The middle layer of a tiny servo's see-through case, 20 x 8.3 mm and 7.5 mm high, carries the drive between two covers that must locate on it. From the centre of its lower face, x toward the motor, it holds a 6 mm motor at x 5.825 (top z 5.2, 1.8 mm pinion passing up); 0.8 mm pins at x 2.6 (foot z 5.4) and x -1.6 (foot z 4.5), their gears resting at z 6.15; and at x -5.9 a turning 1.2 mm shaft, its gear resting at z 6.9, above a 5.6 mm sensor with a 3.2 x 0.45 mm pilot and its shoulder at z 4.7. The shaft's 1.9 mm collar, its top at z 5.15, must be kept from rising. Wheels of 6.6 mm turn on the last two axes, 1 mm screws pass at x ±8.9, y ±3.05, a 0.8 mm board lies on z 0, and the lower cover's lead slot (1.09 mm wide at z -1.88, 1.28 at z 0, x -10) needs closing; the x -1.6 pin pushes sideways with 8 N, and we need 300,000 a year.

One deck carries the lower ends of the axles, so one moulding sets their spacing there. The 6.6 mm wheels with 0.1 mm of room leave only 0.65 mm of side wall at the top, so I use a free-flowing, transparent toughened polystyrene. The deck is 0.9 mm thick.

The mould parts at the lower face. Its core forms the motor pocket and the sensor bay; the other half forms the gear side.

The loaded pin needs more grip than the deck gives, so a boss below and a land above make its seat 1.65 mm deep. The other seat is 0.75 mm. Both holes are 0.007 mm under the pin, a light press. The motor's pocket has 0.03 mm of play at its top, which the draft opens to 0.12 mm at the mouth. The sensor centres on its pilot, and ribs on the long walls wedge its body and end on the board.

A lip on top and a rebate below locate the covers. A tapered tongue closes the lead slot with 0.05 mm of play.

The model, in build123d:

```python
"""Middle case. Deck with the pin seats, motor pocket and electronics bay; its origin lies in the lower seam.

Seams, levels and the constants named _Z are heights over the servo's base, 5.6 mm below that origin.
"""

import math
from collections import namedtuple
from build123d import *

LENGTH = 20
WIDTH = 8.3
LOWER_SEAM, UPPER_SEAM = 5.6, 13.1
WALL = 0.9
THIN_WALL = 0.7  # of the lower cover under the motor, and of the boss under the inner pin's foot
CORNER_R = 0.6
BLEND_R = 0.25
FLOOR_R = 0.15
DRAFT = 0.6
LEAD_IN, FINE_LEAD_IN = 0.3, 0.15  # the fine one where a wall or bearing is too small for more
END_PLAY = 0.1  # of each gear stack, pin and trapped part, so that the seams always close
LIP_T, LIP_H, LIP_PLAY = 0.35, 0.45, 0.05  # rebates that locate the three layers
REBATE_H = LIP_H + END_PLAY
SCREW_X, SCREW_Y = 8.9, 3.05
POST_R = 1.2
SCREW_HOLE = 1.05
DECK_Z = 11.6  # top of the gear deck
DECK_UNDER = DECK_Z - WALL
RIB_T, RIB_Y = 0.8, 2.76  # side ribs that wedge the potentiometer and trap the board
CRADLE_R = 0.45
OUTPUT_X = -5.9
INNER_X = OUTPUT_X + 4.3
OUTER_X = INNER_X + 4.2
MOTOR_X = OUTER_X + 3.225  # centre distance of the first mesh
WHEEL_ROOM = 6.82
Teeth = namedtuple("Teeth", "module count shift addendum")
CompoundGear = namedtuple("CompoundGear", "x z wheel face pinion")  # z: the wheel's free face
DEDENDUM = 1.25
WHEEL_GAP = 0.2
FACES = (0.55, 1.0, 1.75, 2.95)  # of the second, third, fourth and output wheel: they grow with the torque
LEVELS = [DECK_Z + FINE_LEAD_IN + sum(FACES[:k]) + k * WHEEL_GAP for k in range(len(FACES))]
SECOND = CompoundGear(INNER_X, LEVELS[0], Teeth(0.2, 32, -0.35, 0.85), FACES[0], Teeth(0.25, 9, 0.35, 0.98))
THIRD = CompoundGear(OUTPUT_X, LEVELS[1], Teeth(0.25, 25, -0.14, 0.85), FACES[1], Teeth(0.3, 8, 0.45, 0.92))
GATE_WELL_D = 0.9
GATE_RING = 0.7
GATE_TRACK_H, GATE_TRACK_LEAN = 0.2, 30  # a ring groove in the deck under the second gear's gates, which gives their marks 0.6 of room
RUN_PLAY = 0.03
PIN_D = 0.8
PIN_GRIP = 0.007
INNER_PIN_Z = 10.1
OUTER_PIN_Z = 11.0
PIN_SEAT_D, OUTER_LAND_D = 2.2, 1.6
SHAFT_D = 1.2
SHAFT_BOSS_D, THRUST_PLAY = 2.6, END_PLAY / 2
MOTOR_D = 6
MOTOR_L = 10
MOTOR_CHAMFER = 0.5
MOTOR_PLAY = 0.03
MOTOR_Z = THIN_WALL + END_PLAY
MOTOR_TOP = MOTOR_Z + MOTOR_L
MOTOR_SHAFT_HOLE = 2.8
UNIT_PLAY = 0.06
POT_SPIGOT_D = 3.2
POT_SPIGOT_H = 0.45
POT_SEAT_Z, POT_SEAT_D = 10.3, 4.8
BOARD_T = 0.8
RIBS_X = (OUTPUT_X, OUTPUT_X + 2, 0.4)
CORE_D = 0.75
LEAD_W = 3 * CORE_D
LEAD_Z, LEAD_SLOT = 2.6, 0.85  # the lead stands on edge in its slot
SLOT_Z = LEAD_Z - LEAD_W / 2
SLOT_LEAN = 3  # degrees a side: the halves of the lower cover's mould shut on each other along the slot's edges
ON_BASE = (Align.CENTER, Align.CENTER, Align.MIN)
UNDER = (Align.CENTER, Align.CENTER, Align.MAX)


def screw_places():
    """The four corners, each with its x pointing away from the middle."""
    return Locations([Location((end * SCREW_X, side * SCREW_Y), 90 - 90 * end) for end in (-1, 1) for side in (-1, 1)])


def root_radius(teeth):
    return teeth.module * (teeth.count / 2 - DEDENDUM + teeth.shift)


def gate_radius(wheel):
    return GATE_RING * root_radius(wheel)


def room_outline(inset, post_r):
    """The case's plan, drawn in by inset, less the four screw posts."""
    with BuildSketch(mode=Mode.PRIVATE) as outline:
        Rectangle(LENGTH - 2 * inset, WIDTH - 2 * inset)
        with screw_places():
            Circle(post_r, mode=Mode.SUBTRACT)
        for face in outline.faces().sort_by(SortBy.AREA)[:-1]:
            add(face, mode=Mode.SUBTRACT)
        fillet(outline.vertices(), BLEND_R)
    return outline.sketch


def bay_outline():
    """The room for potentiometer and board, which ends at the motor's cradle."""
    with BuildSketch(mode=Mode.PRIVATE) as outline:
        with Locations((WALL - LENGTH / 2, 0)):
            Rectangle(MOTOR_X - WALL + LENGTH / 2, WIDTH - 2 * WALL, align=(Align.MIN, Align.CENTER))
        with screw_places():
            Circle(POST_R, mode=Mode.SUBTRACT)
        with Locations((MOTOR_X, 0)):
            Circle(MOTOR_D / 2 + WALL, mode=Mode.SUBTRACT)
        fillet(outline.vertices().filter_by(lambda v: v.X > 0), CRADLE_R)
        fillet(outline.vertices().filter_by(lambda v: v.X < 0), BLEND_R)
    return outline.sketch


def lip():
    """The tongue that stands on a seam, with its lead-in; the room inside is cut afterwards."""
    with BuildPart(mode=Mode.PRIVATE) as part:
        extrude(room_outline(LIP_T + LIP_PLAY, POST_R + LIP_PLAY), LIP_H, dir=(0, 0, 1))
        chamfer(part.edges().group_by(Axis.Z)[-1], FINE_LEAD_IN)
    return part.part


def rebate():
    """The room for a lip, flared at its mouth."""
    flare = FINE_LEAD_IN - LIP_PLAY
    with BuildPart(mode=Mode.PRIVATE) as room:
        extrude(room_outline(LIP_T, POST_R), REBATE_H, dir=(0, 0, 1))
        with BuildSketch():
            offset(room_outline(LIP_T, POST_R), flare)
        extrude(amount=flare, taper=45)
    return room.part


def slot_outline(foot=SLOT_Z, play=0):
    """The lead's slot as seen from the end of the case, from foot up through the lip; with play, the tongue that closes it."""
    side = [((LEAD_SLOT - play) / 2 + (z - SLOT_Z) * math.tan(math.radians(SLOT_LEAN)), z) for z in (foot, LOWER_SEAM + REBATE_H)]
    with BuildSketch(Plane.YZ, mode=Mode.PRIVATE) as outline:
        Polygon(*side, *((-y, z) for y, z in side[::-1]), align=None)
    return outline.sketch


def rib_outlines(places):
    """Pairs of ribs on the long walls."""
    with BuildSketch(mode=Mode.PRIVATE) as outline:
        with Locations([(x, side * (RIB_Y + WALL / 2)) for x in places for side in (-1, 1)]):
            Rectangle(RIB_T, WALL)
    return outline.sketch


def lead_in(at, d, way, size=LEAD_IN):
    """The countersink at the mouth of a bore; way is +1 for a mouth that looks up."""
    return Pos(at) * Solid.make_cone(d / 2 + size, d / 2, size, Plane(origin=(0, 0, 0), z_dir=(0, 0, -way)))


def drafted_bore(d, length):
    """The room of a core pin, d across at z = 0 and widening toward z = length."""
    wide = d / 2 + abs(length) * math.tan(math.radians(DRAFT))
    return Solid.make_cone(d / 2, wide, abs(length), Plane(origin=(0, 0, 0), z_dir=(0, 0, length)))


def pocket(outline, depth):
    """A drafted room with a rounded floor, from the outline's plane along z."""
    with BuildPart(mode=Mode.PRIVATE) as room:
        extrude(outline, abs(depth), dir=(0, 0, depth))
        walls = room.faces() - room.faces().filter_by(Axis.Z)
        draft(walls, Plane(outline.center(), z_dir=(0, 0, depth)), DRAFT)
        fillet(room.edges().group_by(Axis.Z)[-1 if depth > 0 else 0], FLOOR_R)
    return room.part


def motor_pocket(play, length):
    """The room for one end of the motor, which lies at z = 0."""
    with BuildPart(mode=Mode.PRIVATE) as room:
        add(drafted_bore(MOTOR_D + play, length))
        chamfer(room.edges().group_by(Axis.Z)[0 if length > 0 else -1], MOTOR_CHAMFER - END_PLAY)
    return room.part


height, deck, under, seat = (z - LOWER_SEAM for z in (UPPER_SEAM, DECK_Z, DECK_UNDER, POT_SEAT_Z))
with BuildPart() as case:
    with BuildSketch():
        RectangleRounded(LENGTH, WIDTH, CORNER_R)
    extrude(amount=height, taper=DRAFT)
    with Locations((0, 0, height)):
        add(lip())
    add(pocket(Plane.XY.offset(height + LIP_H) * room_outline(WALL, POST_R), deck - height - LIP_H), mode=Mode.SUBTRACT)
    with Locations((OUTPUT_X, 0, deck)):
        Cylinder(SHAFT_BOSS_D / 2, THIRD.z - DECK_Z, align=ON_BASE)
    # The second wheel's room takes a slice off the shaft's boss
    with BuildPart(mode=Mode.SUBTRACT):
        with Locations((OUTPUT_X, 0, deck)):
            add(drafted_bore(WHEEL_ROOM, height))
            Cylinder(SHAFT_BOSS_D / 2, height, align=ON_BASE, mode=Mode.SUBTRACT)
    with Locations((INNER_X, 0, deck)):
        add(drafted_bore(WHEEL_ROOM, height), mode=Mode.SUBTRACT)
    # The marks of the second gear's gates run over a groove
    with BuildSketch(Plane.XY.offset(deck)):
        with Locations((INNER_X, 0)):
            Circle(gate_radius(SECOND.wheel) + GATE_WELL_D / 2)
            Circle(gate_radius(SECOND.wheel) - GATE_WELL_D / 2, mode=Mode.SUBTRACT)
    extrude(amount=-GATE_TRACK_H, taper=GATE_TRACK_LEAN, mode=Mode.SUBTRACT)
    add([rebate(), pocket(bay_outline(), under)], mode=Mode.SUBTRACT)
    with Locations((MOTOR_X, 0, MOTOR_TOP - LOWER_SEAM)):
        add(motor_pocket(MOTOR_PLAY, LOWER_SEAM - MOTOR_TOP), mode=Mode.SUBTRACT)
        Hole(MOTOR_SHAFT_HOLE / 2)
    with Locations((MOTOR_X, 0, REBATE_H)):
        Cylinder((MOTOR_D + MOTOR_PLAY) / 2 + LEAD_IN, REBATE_H, align=UNDER, mode=Mode.SUBTRACT)
        add(lead_in((0, 0, 0), MOTOR_D + MOTOR_PLAY, -1), mode=Mode.SUBTRACT)
    extrude(Plane.XY.offset(under) * rib_outlines(RIBS_X), under - BOARD_T, dir=(0, 0, -1), taper=DRAFT)
    # Pin seats: thrust lands on the deck, and a boss under it for the inner pin
    with Locations((INNER_X, 0, under)):
        Cylinder(PIN_SEAT_D / 2, DECK_UNDER - INNER_PIN_Z + THIN_WALL, align=UNDER)
    for x, land, foot in ((INNER_X, PIN_SEAT_D, INNER_PIN_Z), (OUTER_X, OUTER_LAND_D, OUTER_PIN_Z)):
        with Locations((x, 0, deck)):
            Cylinder(land / 2, SECOND.z - DECK_Z, align=ON_BASE)
        with Locations((x, 0, foot - LOWER_SEAM)):
            Cylinder((PIN_D - PIN_GRIP) / 2, height, align=ON_BASE, mode=Mode.SUBTRACT)
        add(lead_in((x, 0, SECOND.z - LOWER_SEAM), PIN_D - PIN_GRIP, 1, FINE_LEAD_IN), mode=Mode.SUBTRACT)
    # Seat and pilot for the potentiometer; the pilot's ceiling keeps the shaft's collar down
    with Locations((OUTPUT_X, 0, seat)):
        Cylinder(POT_SEAT_D / 2, under - seat, align=ON_BASE)
        Cylinder((POT_SPIGOT_D + UNIT_PLAY) / 2, POT_SPIGOT_H + THRUST_PLAY, align=ON_BASE, mode=Mode.SUBTRACT)
        Hole((SHAFT_D + RUN_PLAY) / 2)
    add(lead_in((OUTPUT_X, 0, seat), POT_SPIGOT_D + UNIT_PLAY, -1, FINE_LEAD_IN), mode=Mode.SUBTRACT)
    add(lead_in((OUTPUT_X, 0, seat + POT_SPIGOT_H + THRUST_PLAY), SHAFT_D + RUN_PLAY, -1, FINE_LEAD_IN), mode=Mode.SUBTRACT)
    with screw_places():
        Hole(SCREW_HOLE / 2)
    # Tongue that closes the slot above the lead; it takes no pull
    with BuildPart() as tongue:
        extrude(Pos((LIP_PLAY - LENGTH) / 2, 0, -LOWER_SEAM) * slot_outline(SLOT_Z + LEAD_W, LIP_PLAY), WALL - LIP_PLAY, dir=(1, 0, 0))
        chamfer(tongue.edges().filter_by(Axis.X).group_by(Axis.Z)[0], FINE_LEAD_IN)

result = case.part
```
